A small diaphragm pump, 1 kg, runs at about 50 Hz inside a lifter that gets thrown about in vans; allow a knock of 10 g. It can only be held by its end face, and it must stand on four rubber mounts. Your part connects the two.

Datum: the pump's end face, its centre line and the tops of the mounts. Distances run from the end face under the pump, then across.
- Mounts, 15 mm in diameter with M4 threads, at (11, 22), (11, -22), (70, 22) and (56, -15) mm. The odd one avoids other parts below.
- Pump: four M4 threads in the end face, 14 mm to either side, 15 and 26 mm above the mounts.
- The pump's underside is 11 mm above the mounts. Its centre of mass is about 50 mm from the end face.
- Behind the end face there is 13 mm of room.

150 a year.

An end face and a floor at right angles call for an angle bracket: S235 plate, laser-cut, bent once, drilled in a jig and zinc-plated.

The pump hangs out from the upright, so the bend takes the knock: 100 N x 50 mm = 5 N m. With 5 mm plate, 56 mm wide, that is 5000 / 233 = 21 MPa. Plate of 3 mm would also survive, but 5 mm is 4.6 times as stiff, and with a shaking pump the rubber should do the moving, not the bracket.

The floor runs 77 mm under the pump to take in the farthest mount. It leaves 6 mm below the pump, enough for the 4 mm heads of M4 cap screws. The upright is 33 mm high, 7 mm above the upper pair of pump screws. The inner bend radius equals the thickness, and the lower pair sits above the bend.

All eight holes are 4.5 mm, so the screws find their threads despite the tolerance of the bend.

The part in build123d (millimetres):

```python
"""Pump foot. The pump's end face lies at x = -92, its centre line at y = 0 and the tops of the mounts at z = 0; the floor runs toward +x.
PUMP_AT and MOUNTS are places in the lifter; the holes are worked out from them."""

from build123d import *

PX = (1, 0, 0)
MX = (-1, 0, 0)
PY = (0, 1, 0)
SIDES = (-1, 1)
CLEAR = {3: 3.4, 4: 4.5, 5: 5.5, 8: 9}
PUMP_AT = (-60, -72, -36)
PUMP_CASE = (50, 40)
PUMP_SCREWS = [(s * 14, h) for s in SIDES for h in (-35, -24)]
MOUNT_H = 10
MOUNTS = [(-81, -58), (-81, -14), (-22, -58), (-36, -21)]
FOOT_T, FOOT_R, FOOT_W, FOOT_END, FOOT_H = 5, 5, 56, -15, 33


def rod(d, z0, z1, mode=Mode.ADD):
    with Locations((0, 0, (z0 + z1) / 2)):
        Cylinder(d / 2, abs(z1 - z0), mode=mode)


def bore(d, z0, z1):
    rod(d, z0, z1, Mode.SUBTRACT)


def bent_section(plane, points, t, r):
    """The section of sheet t thick along the middle line through points, bent at the inner radius r."""
    with BuildSketch(plane) as section:
        with BuildLine():
            FilletPolyline(*points, radius=r + t / 2)
        trace(line_width=t)
    return section.sketch


def facing(origin, up, side=None):
    return Location(Plane(origin=origin, z_dir=up, x_dir=side or (PY if up[0] else PX)))


FOOT_FACE = PUMP_AT[1] - PUMP_CASE[1] / 2
FOOT_HOLES = [(y, PUMP_AT[2] - z) for y, z in MOUNTS]
FOOT_SCREWS = [(FOOT_FACE, across, h - PUMP_AT[0] - MOUNT_H) for across, h in PUMP_SCREWS]

mid = FOOT_T / 2
with BuildPart() as foot:
    extrude(bent_section(Plane.XZ, [(FOOT_FACE - mid, FOOT_H), (FOOT_FACE - mid, mid), (FOOT_END, mid)], FOOT_T, FOOT_R), amount=FOOT_W / 2, both=True)
    with Locations(*FOOT_HOLES):
        Hole(CLEAR[4] / 2)
    with Locations(*[facing(place, MX) for place in FOOT_SCREWS]):
        bore(CLEAR[4], 0, FOOT_T)

result = foot.part
```
